- Links a toy robot's arm to its body, so that the whole arm swings freely on one pin.
- Datum: the pin's axis. The pin's journal is 7.4 mm in diameter, with 10.6 mm between the body and its head.
- The arm starts with a flat rod, 5 mm thick and 10 mm wide. Its round end has a 7.8 mm hole, 5 mm from the tip.
- That hole's axis is square to the pin, 10 mm from it. The rod's underside lies 3 mm below the pin's axis.
- A child can turn the rod on this part by hand; friction then holds it.
- The arm weighs less than 50 g.
- 100,000 a year, dry indoor use.

Two joints at right angles are needed, one free and one tight. A 10 mm cube takes the free one: a 7.8 mm hole gives the 7.4 mm journal 0.4 mm of play, and the cube has 0.3 mm on each side between body and pin head.

For the tight joint, a 2 mm tab runs out under the rod and carries a peg 10 mm from the pin's axis. The peg is 7.88 mm across, hollow, and grips on three lands, so it turns under a hand and then stays put. At 5 mm long it fills the rod's thickness. The cube's face stands 5 mm from the peg, just where the rod's round end needs it, so the rod can swing past.

Moulded in ABS, the block parts under its tab. The peg points along the pull, and one slide draws the cross hole.

CAD program (CadQuery, mm):

```python
"""Shoulder block, drawn upside down: its peg hangs from the origin.

The pin's axis runs along X, through y = -10, z = -3.
"""

from math import cos, radians, sin, tan
import cadquery as cq

GRID = 10
HALF = GRID / 2
HOLE = 7.8
PEG = 7.88
PEG_BORE = 5.4
RELIEF, OFF_CENTRE = 0.15, 0.4  # pins and pegs grip on three lands, and their wall springs between them: 10 to 40 N in or out
PEG_LONG = 5
LEAD_IN = 0.4
DRAFT = 0.6
KIT_DRAFT = 1
PEG_LAND = 2.9
EASED = tan(radians(KIT_DRAFT))
TAB = 2


def polar(radius, angle):
    return radius * cos(radians(angle)), radius * sin(radians(angle))


def block(wide, long, high, corner=0.5):
    """A rounded rectangle, standing on z = 0, that narrows by its draft from top to bottom."""
    inset = high * tan(radians(DRAFT))
    bottom = cq.Sketch().rect(wide - 2 * inset, long - 2 * inset).vertices().fillet(corner - inset)
    top = cq.Sketch().rect(wide, long).vertices().fillet(corner)
    return cq.Workplane("XY").placeSketch(bottom, top.moved(cq.Location((0, 0, high)))).loft()


def peg():
    """A hollow peg, hanging from z = 0, that grips a kit hole over nearly all its length."""
    r, bore = PEG / 2, PEG_BORE / 2
    body = (
        cq.Workplane("XZ")
        .polyline([
            (bore, 0),
            (r, 0),
            (r, -PEG_LAND),
            (r - (PEG_LONG - LEAD_IN - PEG_LAND) * EASED, LEAD_IN - PEG_LONG),
            (r - LEAD_IN, -PEG_LONG),
            (bore + 0.1, -PEG_LONG),
        ])
        .close()
        .revolve(360, (0, 0), (0, 1))
    )
    # three lands with a shallow relief between them
    across, high = r - RELIEF + OFF_CENTRE, PEG_LONG + 1
    for angle in (0, 120, 240):
        x, y = polar(OFF_CENTRE, angle)
        land = cq.Solid.makeCone(
            across, across + high * tan(radians(DRAFT)), high, cq.Vector(x, y, -PEG_LONG), cq.Vector(0, 0, 1)
        )
        body = body.intersect(cq.Workplane(obj=land))
    return body


corner = (
    cq.Workplane("XY")
    .moveTo(-HALF, 0)
    .threePointArc((0, HALF), (HALF, 0))
    .lineTo(HALF, -3 * HALF)
    .lineTo(-HALF, -3 * HALF)
    .close()
    .extrude(TAB)
    .edges("|Z and <Y")
    .fillet(1)
)
corner = corner.union(block(GRID, GRID, GRID - TAB, 1).translate((0, -GRID, TAB - GRID)))
corner = corner.union(peg())
corner = corner.cut(
    cq.Workplane("YZ", origin=(-HALF, -GRID, TAB - HALF)).circle(HOLE / 2).extrude(GRID)
)

result = corner
```
